Between thigh and shin of an artificial leg swings one block, 250 a year, bending by 130 degrees. The knee's axis is the datum. It turns on a 12 mm axle in two needle bearings, 16 mm across and 10 mm long, with 20 mm thrust washers, between shin cheeks 48.2 mm apart. A damper's eye, 12 mm wide, pushes on an 8 mm pin 30 mm behind the axis with up to 8 kN; the pin has 3 mm thick caps. Straight, the block rests on two 13 mm round pads, 22 mm ahead and 2.9 mm up. Fully bent, it lands on two bumpers hollowed to a 10 mm radius. On top, 20 mm up, a 34 mm connector is clamped by an M8 bolt with 27 kN, into a nut of 13 x 18 x 7 mm; the bolt must slide from 0 to 10 mm ahead of the axis. Under the connector, 10.4 mm behind the bolt, stands a peg 5 mm thick and 2 mm long; held in the block's top, it ends the connector's turn at about 10 degrees each way. Rain reaches it.

Every load of the knee crosses this block, and the bolt decides the material. Beside its 8.6 mm slot the nut bears on about 105 mm², so 27 kN press with some 260 MPa. That is half of what 7075-T6 stands, and nearly all of what 6061 does. I mill it from solid and anodise it.

The body is 47 mm wide, and the nut slides in a pocket under a 6 mm roof. A slot 2.3 mm deep in the top takes the connector's peg. Each bearing sits against a shoulder in a seat of 15.975 mm, with 5.5 mm of metal round it and room for a sealing ring behind it.

At the back a slot of 12.6 mm takes the damper's eye. The lugs beside it are only 36 mm wide overall, so the pin's caps pass between the cheeks. Their ends have the bumpers' 10 mm radius. At the front the nose is hollowed to cup the pads, and the hollow belly clears them at full bend. Engraved lines 2 mm apart show the slide's setting, read with a straightedge along the connector's rear edge. That edge moves from 7 to 17 mm behind the axis, so five lines run from 7 to 15 mm, and the step to the lugs, at 17 mm, ends the scale. Lines that stopped at 14 mm would leave the last 3 mm unread.

The model, in CadQuery:

```python
"""Chassis."""

import math
import cadquery as cq

KNEE_X = 2
CRANK = 30
TOP_SLIDE = (-2, 8)
TOP_TURN = 10
LEAD = 0.3
PEG_D = 5
PEG_H = 2
SLOT_R = 4.3
CHASSIS_TOP, CHASSIS_HALF, LUG_HALF, LUG_FROM = 20, 23.5, 18, 17
BOSS_R, LUG_R, NOSE_X, NOSE_R = 13.5, 10, -27, 14
STOP_AT = (-22, 2.9)
PAD_D = 13
BELLY_R = 60  # the chassis' underside is hollow, and stays clear of those pads at full bend
NUT_L = 13
NUT_W = 18
NUT_R = 4.5
NUT_ROOF = 6
TICKS, TICK_PITCH, TICK_X, TICK_Y, TICK_L, TICK_DEEP = 5, 2, 7, -19.5, 4, 0.2  # they follow the connector's rear edge, and the step at LUG_FROM is the last mark
NEEDLE_BEARING_BORE = 12  # shaft diameter, inside the needles
NEEDLE_BEARING_OD = 16  # outside diameter, once pressed in
NEEDLE_BEARING_L = 10  # width
AXLE_D = NEEDLE_BEARING_BORE
THRUST_D = 20
THRUST_SINK = 1
CUP_SEAT = NEEDLE_BEARING_OD - 0.025  # R6, as drawn cups want in light metal
AXLE_RING_ROOM = (14, 1.6)
PIN_D = 8
EYE_R = 8
EYE_W = 12
EYE_GAP = 0.3
SIDES = (1, -1)


def belt(circles, plane="XY"):
    """The outline that runs counterclockwise round circles (x, y, r): a negative r is a hollow."""

    def touch(circle, heading):
        x, y, r = circle
        return (x + r * math.sin(heading), y - r * math.cos(heading))

    following = circles[1:] + circles[:1]
    headings = []
    for (ax, ay, ra), (bx, by, rb) in zip(circles, following):
        lean = (ra - rb) / math.hypot(bx - ax, by - ay)
        headings.append(math.atan2(by - ay, bx - ax) + math.asin(max(-1, min(1, lean))))
    outline = cq.Workplane(plane).moveTo(*touch(circles[0], headings[0]))
    for a, b, arrives, leaves in zip(circles, following, headings, headings[1:] + headings[:1]):
        if math.dist(touch(a, arrives), touch(b, arrives)) > 1e-4:
            outline = outline.lineTo(*touch(b, arrives))
        turn = (leaves - arrives) % (2 * math.pi)
        if b[2] < 0:
            turn -= 2 * math.pi
        outline = outline.threePointArc(touch(b, arrives + turn / 2), touch(b, leaves))
    return outline.close()


def slot(x0, x1, r, z=0):
    """A slot along x, whose ends are centred on x0 and x1."""
    return cq.Workplane("XY", origin=((x0 + x1) / 2, 0, z)).slot2D(x1 - x0 + 2 * r, 2 * r)


def bore(x, half):
    """A hole along y, alike on both sides, through the (radius, y) points of its +y half."""
    points = [*half, *((r, -y) for r, y in reversed(half))]
    return cq.Workplane("XY", origin=(x, 0, 0)).polyline(points).close().revolve(360, (0, 0, 0), (0, 1, 0))


PEG_X = (SLOT_R - PEG_D / 2) / math.sin(math.radians(TOP_TURN))
NOSE_LIP = (NOSE_X + 1, STOP_AT[1] + math.sqrt((PAD_D / 2 + 1) ** 2 - (NOSE_X + 1 - STOP_AT[0]) ** 2), 1)  # the nose cups the pads, so that they bear on 400 mm2
BELLY_X = ((BOSS_R + BELLY_R) ** 2 - (LUG_R + BELLY_R) ** 2 + CRANK**2) / (2 * CRANK)
BELLY = (BELLY_X, -math.sqrt((BOSS_R + BELLY_R) ** 2 - BELLY_X**2), -BELLY_R)
CHASSIS_SIDE = [(0, 0, BOSS_R), BELLY, (CRANK, 0, LUG_R), (23.5, CHASSIS_TOP - 4, 4), (NOSE_X + 3, CHASSIS_TOP - 3, 3), NOSE_LIP, (*STOP_AT, -PAD_D / 2)]
BOLT_FROM, BOLT_TO = (-KNEE_X - s for s in reversed(TOP_SLIDE))  # the top bolt's travel in the chassis
PEG_SLOT_DEEP = PEG_H + 0.3
TICK_PLACES = [(TICK_X + k * TICK_PITCH, TICK_Y) for k in range(TICKS)]
THRUST_Y = CHASSIS_HALF - THRUST_SINK
CUP_SHOULDER = THRUST_Y - LEAD - NEEDLE_BEARING_L
RING_D, RING_L = AXLE_RING_ROOM
AXLE_BORE = [
    (0, CHASSIS_HALF),
    ((THRUST_D + 0.1) / 2, CHASSIS_HALF),
    ((THRUST_D + 0.1) / 2, THRUST_Y),
    (CUP_SEAT / 2 + LEAD, THRUST_Y),
    (CUP_SEAT / 2, THRUST_Y - LEAD),
    (CUP_SEAT / 2, CUP_SHOULDER),
    (RING_D / 2, CUP_SHOULDER),
    (RING_D / 2, CUP_SHOULDER - RING_L),
    ((AXLE_D + 0.3) / 2, CUP_SHOULDER - RING_L),
]
PIN_BORE = [(0, LUG_HALF), (PIN_D / 2 + LEAD, LUG_HALF), (PIN_D / 2, LUG_HALF - LEAD)]

chassis_plan = (
    cq.Workplane("XY", origin=(NOSE_X, 0, 0))
    .box(50 - NOSE_X, 2 * CHASSIS_HALF, 60, centered=(False, True, True))
    .edges("|Z and <X")
    .fillet(NOSE_R)
)
nut_pocket = (
    cq.Workplane("XY", origin=((BOLT_FROM + BOLT_TO) / 2, 0, CHASSIS_TOP - NUT_ROOF - 40))
    .box(BOLT_TO - BOLT_FROM + NUT_L, NUT_W + 0.2, 40, centered=(True, True, False))
    .edges("|Z")
    .fillet(NUT_R)
)

chassis = belt(CHASSIS_SIDE, "XZ").extrude(CHASSIS_HALF, both=True).intersect(chassis_plan)
for side in SIDES:
    beside_lug = cq.Workplane("XY").box(50 - LUG_FROM, 30 - LUG_HALF, 50, centered=(False, True, False))
    chassis = chassis.cut(beside_lug.translate((LUG_FROM, side * (LUG_HALF + 30) / 2, -20)))
chassis = (
    chassis.cut(nut_pocket)
    .cut(slot(CRANK - EYE_R, CRANK + LUG_R + 4, EYE_W / 2 + EYE_GAP).extrude(25, both=True))
    .cut(slot(BOLT_FROM, BOLT_TO, SLOT_R).extrude(25, both=True))
    .cut(slot(BOLT_FROM, BOLT_TO + PEG_X - 1, SLOT_R, CHASSIS_TOP).extrude(-PEG_SLOT_DEEP))
)
# the scale of the top slide
ticks = cq.Workplane("XY", origin=(0, 0, CHASSIS_TOP)).pushPoints(TICK_PLACES).slot2D(TICK_L, 1, 90).extrude(-TICK_DEEP)
chassis = chassis.cut(ticks).cut(bore(0, AXLE_BORE)).cut(bore(CRANK, PIN_BORE))

result = chassis
```
